- Takes used pipette tips out of a closed robot into a waste box at its left. Lifts off for washing; ethanol, UV-C from a lamp under the hood at x 110 to 398, y −133, z 323.
- Datum, mm: deck's left edge, top face, in line with the tip; x right, y back, z up.
- Deck pins: 6 diameter, 8 high, at x 74, y −24 and 17.
- The tip is 55 long with a 7.2 collar. It arrives upright from the right, lower end at z 73 or higher, stops at x 48 and is released. Collar's underside: z 120.
- Deck 8 thick; a housing ledge level with its underside runs out to x −16.
- The hood's side fills x −16 to −2.5 and can bow 2 inward. Its opening: y −74 to 28, up to z 65.
- Room: x up to 107, y up to 28; y above −42 where x exceeds 42.
- 300 a year; no hard moulds.

This shape joins a funnel, a slide and a collar, which sheet metal would need many seams for. Black polyurethane, vacuum-cast with side cores, makes it in one washable piece without a hard mould.

The tip enters sideways through a slot 12 mm wide into a mouth 46 x 32 mm inside. The mouth ends at z 109, below the collar. The slide falls at 32°, easing to 20° near the outlet. It is 53 mm wide, so a 55 mm tip cannot lie square across it. Whether every tip slides out must be tested.

The outlet reaches x −23, 7 mm past the housing, so tips drop clear of it. Inside, a 3 mm flange overlaps the top of the hood's opening. It stands 4 mm from the hood's side, leaving 2 mm when that bows. At the front, the collar stops 3 mm short of the opening's edge, and through that gap the lamp's UV-C would shine straight out if the flange ended there too. So the flange runs forward to y −81, 7 mm past the edge. Light that just clears it moves less than 4 mm further back before it meets the hood's side. Two 6.4 mm holes drop over the pins. Three shallow ribs mark the front.

CAD program (OpenSCAD, mm):

```openscad
// Tip chute. The brief's datum lies at [-254, 383, 96] here.

$fn = 96;
eps = 0.01;

LEDGE_Z = 88;
DECK_Z = 96;
DECK_HALF = 254;
PIN_DS = [6, 4];
PIN_PLAY = 0.2;
CHUTE_X = -277;
CHUTE_Y = [312, 409];
CHUTE_Z = 159;
CHUTE_FLANGE_X = -252.5;  // clear of the hood's side, which its strut bows inward
CHUTE_FLANGE_Y = 302;  // 7 past the opening's front edge, to keep the lamp's UV-C in
CHUTE_PINS = [for (y = [359, 400]) [-180, y]];
CHUTE_PIN_L = 16;  // the chute lifts off them to be washed
TIP_Y = 383;

wall = 3;
edge = -DECK_HALF - 0.5;
duct = [350, CHUTE_Y[1]];
mouth = around(19, TIP_Y + 2);

function around(half, middle = 0) = [middle - half, middle + half];

// An (x, z) profile at y, extruded toward the front.
module elevation(y, amount) {
    translate([0, y, 0]) rotate([90, 0, 0]) linear_extrude(amount) children();
}

module block(x, y, z) {
    translate([x[0], y[0], z[0]])
        cube([x[1] - x[0], y[1] - y[0], z[1] - z[0]]);
}

module patch(u, v, radius) {
    offset(r = radius) offset(delta = -radius)
        translate([u[0], v[0]]) square([u[1] - u[0], v[1] - v[0]]);
}

module rod(d, z0, z1) {
    translate([0, 0, z0]) cylinder(d = d, h = z1 - z0);
}

// An upright plate from front to the chute's back, its top corners rounded.
module plate(x, thickness, z0, z1, radius = 7, front = CHUTE_Y[0]) {
    translate([x, 0, 0]) rotate([90, 0, 90]) linear_extrude(thickness) hull() {
        translate([front, z0])
            square([CHUTE_Y[1] - front, z1 - radius - z0]);
        for (y = [front + radius, CHUTE_Y[1] - radius])
            translate([y, z1 - radius]) circle(radius);
    }
}

module slot(length, width) {
    hull() for (side = [-1, 1])
        translate([side * (length - width) / 2, 0]) circle(d = width);
}

module body() {
    difference() {
        // collar over the housing's edge
        plate(CHUTE_X, CHUTE_FLANGE_X - CHUTE_X, LEDGE_Z + 0.5, CHUTE_Z);
        // the deck's edge
        block([edge, CHUTE_FLANGE_X + eps], [CHUTE_Y[0] - eps, CHUTE_Y[1] + eps], [LEDGE_Z, DECK_Z]);
    }

    // flange inside the hood
    plate(CHUTE_FLANGE_X, wall, DECK_Z, 172, front = CHUTE_FLANGE_Y);

    elevation(duct[1], duct[1] - duct[0])
        polygon([
            [CHUTE_FLANGE_X + wall, DECK_Z], [-172, DECK_Z], [-172, 150],
            [-186, 162], [-186, 182], [CHUTE_FLANGE_X + wall, 171]
        ]);

    translate([0, 0, 170]) linear_extrude(35) patch([-238, -186], mouth, 4);

    // ribs
    elevation(duct[0] + eps, 1.5 + eps)
        for (z = [148, 160, 165])
            translate([-218, z]) rotate(9) slot(56, 2);
}

difference() {
    body();

    // slide
    elevation(duct[1] - wall, duct[1] - duct[0] - 2 * wall) {
        polygon([
            [CHUTE_X - eps, LEDGE_Z + wall], [CHUTE_X, LEDGE_Z + wall],
            [edge, DECK_Z + wall], [-189, 140],
            [-189, CHUTE_Z - 5], [CHUTE_X - eps, CHUTE_Z - 5]
        ]);
        polygon([
            [-248, DECK_Z], [-248, DECK_Z - eps],
            [-187, DECK_Z - eps], [-187, 135]
        ]);
    }

    block([CHUTE_X - eps, edge - wall], [CHUTE_Y[0] + wall, duct[0]], [LEDGE_Z + wall, CHUTE_Z - 5]);
    block([-235, -189], [mouth[0] + wall, mouth[1] - wall], [150, 205 + eps]);
    block([-190, -180], around(6, TIP_Y), [163, 205 + eps]);  // the tip enters from the side

    for (p = CHUTE_PINS)
        translate(p) rod(PIN_DS[0] + 2 * PIN_PLAY, DECK_Z - eps, LEDGE_Z + CHUTE_PIN_L + 1);
}
```
